- The upper lengthwise member in the side frame of a small rover. It ties two upright posts together above the suspension pivot.
- Datum: the front post's axis, at the height of the rail's own axis.
- Posts: vertical steel tubes of 15.9 mm outside diameter, at 0 and 150 mm. The rail's axis crosses theirs.
- Below: a 4.8 mm steel plate in the plane of the posts fills the space between them. Its upper edge lies 7.9 mm under the rail's axis.
- From inboard, at 35 mm: a horizontal cross tube, also 15.9 mm, meets the rail square.
- That tube loads the rail with up to 0.6 kN lengthways and 0.4 kN up or down.
- Outdoors, dust and showers. Two a year.

The plate's edge and the posts suggest the same 15.9 mm round tube here: it just touches the plate along its length, ready for welding. I take S355 with a 1.2 mm wall.

The section is 55 mm², so 0.6 kN lengthways is only 11 MPa. The 0.4 kN at 35 mm from one post bends the rail with about 11 N m, or 57 MPa, even if the plate gave no support.

The ends decide whether it welds well. Each is sawn square, then notched with a 16 mm saddle, so the tube lies round the post with under 0.1 mm of gap. A full saddle would end in thin points that burn away under the torch. I saw the tube 2.5 mm short of each post's axis, which leaves blunt ears. That makes it 145 mm long over the ears and 134 in the saddles. Both ends are alike, so one setting of the notching jig serves.

The part in CadQuery (millimetres):

```python
"""Side rail: z runs rearward along it from the front post's axis, and x is up."""

import cadquery as cq

TUBE_D, TUBE_WALL, NOTCH_D, NOTCH_EAR = 15.875, 1.2, 16, 2.5
TUBE_R = TUBE_D / 2
POST_Y = 75
LENGTH = 2 * POST_Y

tube = (
    cq.Workplane("XY")
    .workplane(offset=NOTCH_EAR)
    .circle(TUBE_R)
    .circle(TUBE_R - TUBE_WALL)
    .extrude(LENGTH - 2 * NOTCH_EAR)
)

notches = (
    cq.Workplane("YZ")
    .pushPoints([(0, 0), (0, LENGTH)])
    .circle(NOTCH_D / 2)
    .extrude(TUBE_D, both=True)
)

result = tube.cut(notches)
```
